- Purpose: a permanent pivot for a flat lever on a thin steel plate. A toy figure uses it at both ankles and at the mouth.
- Datum: the plate's face on the lever's side.
- Plate: 0.5 mm thick, hole 2.1 mm.
- Lever: 1.2 mm thick, hole 3.1 mm. It must swing freely by about 8° each way, with 0.3 mm of end play in all.
- Worst load: at the ankle, when a child holds the boot by its sole and the stalled motor pushes the joint, 22 mm higher, with 19.5 N. A bar 8 mm from the joint holds the boot level. That makes about 54 N across the pivot.
- Dry indoor use; it is never taken apart.
- 150,000 a year, three in each toy.

A plain rivet would clamp the lever as it is closed. This one has a shoulder that bottoms on the plate, so the riveting force never reaches the joint.

The shoulder is 3 mm across in the 3.1 hole and 1.5 mm long, which leaves the lever its 0.3 mm of end play. A head of 4.6 by 0.8 mm keeps it on. The 2 mm tail passes through the plate and is upset behind it to 3 mm.

At 54 N the tail carries 54/3.14 = 17 MPa in shear. The load acts about 0.75 mm off the plate and adds 40.5/0.785 = 52 MPa of bending, so soft steel is ample.

At 150,000 a year the piece is extruded and headed from 3 mm C10C wire in two blows. That wire becomes the shoulder without any turning, and the steel stays soft enough to rivet. The tail has 1 - 2²/3² = 56% less section than the wire, and free wire would bulge before it gave way so far. So the first blow extrudes the tail with the wire enclosed all round, and the second forms the head. Zinc keeps off rust.

The model, in FreeCAD:

```python
"""Pivot rivet."""

import FreeCAD as App
import Part
from FreeCAD import Vector

SHAFT_D = 3
LEVER_T = 1.2
SUPPORT_T = 0.5


def riveted_end(d, z, way, closed, head=(1.5, 0.5)):
    """The half section of a tail that leaves the work at z: upset to a head, or still straight."""
    grow, height = head
    if closed:
        return [(d / 2, z), (d * grow / 2, z), (d * grow / 2, z + way * height), (0, z + way * height)]
    return [(d / 2, z + way * height * grow ** 2), (0, z + way * height * grow ** 2)]


def pivot_rivet_section(closed=True):
    shoulder = LEVER_T + 0.3
    return riveted_end(2, -SUPPORT_T, -1, closed)[::-1] + [(1, 0), (SHAFT_D / 2, 0), (SHAFT_D / 2, shoulder), (2.3, shoulder), (2.3, shoulder + 0.8), (0, shoulder + 0.8)]


closed = True
points = [Vector(x, 0, z) for x, z in pivot_rivet_section(closed)]

section = Part.Face(Part.makePolygon(points + points[:1]))
body = section.revolve(Vector(0, 0, 0), Vector(0, 0, 1), 360)

result = body
Part.show(result)
```
